This lid closes the housing of the motor leads at the corner of a fan. Datum: the seam with the box below, and the fan's axis.

- The box's outline runs from 105.2 to 151.5 mm out from the axis and is 42 mm wide, with its outer corners cut off by 9.5 mm. Its own inner wall reaches up to the fan's front flange and ends 111 mm out.
- The front flange's outer face is 18 mm above the seam. Its 2 mm ear ends 119 mm out, and the lid must fit round it.
- Two posts of the box, 5.6 mm wide, rise behind the cut-off corners. Their barbs catch 15.5 mm above the seam and reach to about 1 mm inside the outline. Two more posts stand at the sides, 118.2 mm out.
- The leads pass out through one side, close to the inner wall and up to 10 mm above the seam, to a terminal block that stands just outside.
- The lid goes on last, over the finished fan, and can be prised off again.
- Mains inside: V-0. One per fan, 100,000 a year.

Because the fan is already built when the lid goes on, it must slide straight down past the flange's ear. It therefore starts 111.3 mm out, just beyond the box's inner wall, and its top is open where the ear lies.

It is injection moulded in PC-ABS with 1.6 mm walls, which lets its snaps be part of the wall. At each cut-off corner two slits free a tab 3.4 mm wide and about 8 mm long. A window above the tab lets the barb come through and catch on its end. The tab's outer edge is bevelled. The faces that catch are square, so a straight pull does not free them. To prise the lid off again, switch off the mains, then press each barb in through its window with a small screwdriver while lifting that corner; both tab and post can give. As drawn, this falls just short. The barb must go in 0.82 mm, but the post's top, which moves about 1.2 times as far, meets the window's inner edge after 0.8 mm and stops the barb at about 0.7 mm. The windows must reach 4.5 mm in from the cut-off face instead of 4 mm: the top then has 1.3 mm and the barb about 1.1 mm, enough to come clear.

Ribs inside slide behind the two side posts and keep the lid from moving outward. One side wall is cut back near the seam to let the leads through.

The outer face has a shallow channel and two small notches at the seam.

The model, in FreeCAD:

```python
"""Corner lid.

x runs out from the fan's axis through the middle of the lid. z runs down:
the seam is at z = 53.5 and the flange's outer face, 18 mm above it, at z = 35.5.
"""

from math import cos, radians, tan
import FreeCAD as App
import Part
from FreeCAD import Vector

WALL, RIB, DRAFT, RIB_DRAFT, PLAY = 2, 1.3, 1, 0.6, 0.3
TUB_DEPTH = 35.5
FAN_REAR, RING_R, FLANGE_R, FLANGE_FLATS, EAR_FLATS, EAR_TIPS, EAR_RIM = 66, 95, 106.5, 204, 184, 238, 0.8
FAN_SEAM = (TUB_DEPTH + FAN_REAR) / 2
LEAD_ANGLE = 52.5
LEAD_NOTCH = 6.5
POD_ANGLE, POD_IN, POD_OUT, POD_W, POD_CHAMFER, POD_SEAM, POD_WALL = 45, 105.2, 151.5, 42, 9.5, 53.5, 1.6
POD_LEDGE = 114
TAB_W = 3.4
TAB_SLIT = 1.5
TAB_TIP = 38.2
TAB_ROOT = 46
LID_IN, GUIDE_X = 111, 118.2
POLE_PITCH = 7.2
ORIGIN, UP = Vector(0, 0, 0), Vector(0, 0, 1)
TABS = [(Vector(POD_OUT - POD_CHAMFER / 2, s * (POD_W - POD_CHAMFER) / 2, 0), s * 45) for s in (1, -1)]


def drafted(x0, x1, y0, y1, z0, z1, draft=DRAFT):
    """A block by its edges, from z0 to z1, narrowing by the mould's draft."""
    length, width, height = x1 - x0, y1 - y0, abs(z1 - z0)
    d = height * tan(radians(draft))
    block = Part.makeWedge(
        0, 0, -width / 2, d - width / 2, d,
        length, height, width / 2, width / 2 - d, length - d,
    )
    block = block.rotated(ORIGIN, Vector(1, 0, 0), 90 if z1 > z0 else -90)
    return block.translated(Vector(x0, (y0 + y1) / 2, z0))


def pod_outline(z, inset=0):
    x0, x1, y = POD_IN + inset, POD_OUT - inset, POD_W / 2 - inset
    c = POD_CHAMFER - inset * (1 - tan(radians(22.5)))
    r = 3 - inset
    points = [
        Vector(x0, -y, z),
        Vector(x1 - c, -y, z),
        Vector(x1, c - y, z),
        Vector(x1, y - c, z),
        Vector(x1 - c, y, z),
        Vector(x0, y, z),
    ]
    edges = []
    start = points[0]
    for before, corner, after in zip(points, points[1:], points[2:]):
        u = (before - corner).normalize()
        v = (after - corner).normalize()
        a = corner + u * (r * tan(radians(22.5)))
        b = corner + v * (r * tan(radians(22.5)))
        middle = corner + (u + v).normalize() * (r / cos(radians(22.5)) - r)
        edges += [Part.makeLine(start, a), Part.Arc(a, middle, b).toShape()]
        start = b
    edges += [Part.makeLine(start, points[-1]), Part.makeLine(points[-1], points[0])]
    return Part.Wire(edges)


def pod_prism(height, inset=0):
    narrowing = height * tan(radians(DRAFT))
    return Part.makeLoft([pod_outline(0, inset), pod_outline(height, inset + narrowing)], True, True)


def ear_room(z):
    height = WALL + EAR_RIM

    def square(size):
        return Part.makeBox(size, size, height, Vector(-size / 2, -size / 2, z - height))

    room = square(EAR_FLATS + PLAY).common(square(EAR_TIPS + PLAY).rotated(ORIGIN, UP, 45))
    room = room.makeFillet(2, [e for e in room.Edges if abs(e.CenterOfMass.z - (z - height / 2)) < 0.01])
    room = room.fuse(Part.makeCylinder(FLANGE_R + PLAY / 2, height, Vector(0, 0, z - height)))
    room = room.common(square(FLANGE_FLATS))
    return room.rotated(ORIGIN, UP, POD_ANGLE)


def pod_half(depth, notch):
    """A cup of the corner box, standing on its seam. It hugs a flange's ear."""
    cup = pod_prism(depth)
    cup = cup.makeFillet(0.8, [e for e in cup.Edges if e.CenterOfMass.z > depth - 0.01])
    cup = cup.makeChamfer(0.5, [e for e in cup.Edges if e.CenterOfMass.z < 0.01])
    # ledge over the terminal block
    cup = cup.fuse(drafted(POD_LEDGE, POD_LEDGE + 2.5, -POD_W / 2 - 1.2, -POD_W / 2 + 1.2, 0.5, depth - 0.8))
    cup = cup.cut(pod_prism(depth - POD_WALL, POD_WALL))
    cup = cup.cut(ear_room(depth))
    # the leads come in
    leads = drafted(POD_IN - 1, POD_IN + 4, -LEAD_NOTCH / 2, LEAD_NOTCH / 2, 0, LEAD_NOTCH / 2)
    cup = cup.cut(leads.rotated(ORIGIN, UP, LEAD_ANGLE - POD_ANGLE))
    # and go out to the terminals
    return cup.cut(drafted(POD_IN + 2.2, POD_IN + 8, -POD_W / 2 - 1, -POD_W / 2 + 3, 0, notch))


lid = pod_half(POD_SEAM - TUB_DEPTH, POD_SEAM - FAN_SEAM + POLE_PITCH + 2)
lid = lid.mirror(ORIGIN, UP).translated(Vector(0, 0, POD_SEAM))

# it starts just beyond the box's inner wall, where its sides clear the ear, and lifts off the built fan
lid = lid.cut(drafted(RING_R, LID_IN + PLAY, -POD_W, POD_W, POD_SEAM, TUB_DEPTH, RIB_DRAFT))

# ribs that slide behind the guides
for y in (-(POD_W - 4.4) / 2, (POD_W - 4.4) / 2):
    lid = lid.fuse(drafted(GUIDE_X - 4.5, GUIDE_X - 2.7, y - 1.4, y + 1.4, TUB_DEPTH + 1, POD_SEAM))
lid = lid.removeSplitter()

# windows for the posts
tab_cuts = [drafted(-4, 1, -TAB_W / 2 - TAB_SLIT, TAB_W / 2 + TAB_SLIT, TUB_DEPTH, TAB_TIP, RIB_DRAFT)]
# slits that free the snap tabs
for y in (-TAB_W / 2 - TAB_SLIT, TAB_W / 2):
    tab_cuts.append(drafted(-4, 1, y, y + TAB_SLIT, TUB_DEPTH, TAB_ROOT, RIB_DRAFT))
y = -TAB_W / 2 - 0.5
bevel = Part.Face(Part.makePolygon([
    Vector(-0.9, y, TAB_TIP),
    Vector(0, y, TAB_TIP),
    Vector(0, y, TAB_TIP + 3),
    Vector(-0.9, y, TAB_TIP),
]))
tab_cuts.append(bevel.extrude(Vector(0, TAB_W + 1, 0)))
for place, angle in TABS:
    for tool in tab_cuts:
        lid = lid.cut(tool.rotated(ORIGIN, UP, angle).translated(place))

# shallow channel in the outer face, with two notches at the seam
channel = Part.Face(Part.makePolygon([
    Vector(POD_OUT - 0.8, -4, TUB_DEPTH),
    Vector(POD_OUT, -4, TUB_DEPTH),
    Vector(POD_OUT, -4, POD_SEAM),
    Vector(POD_OUT - 0.45, -4, POD_SEAM),
    Vector(POD_OUT - 0.8, -4, TUB_DEPTH),
])).extrude(Vector(0, 8, 0))
lid = lid.cut(channel)
for y in (-3.3, 3.3):
    lid = lid.cut(drafted(POD_OUT - 2.5, POD_OUT + 0.5, y - RIB / 2, y + RIB / 2, POD_SEAM, POD_SEAM - 5))

result = lid.removeSplitter()
Part.show(result)
```
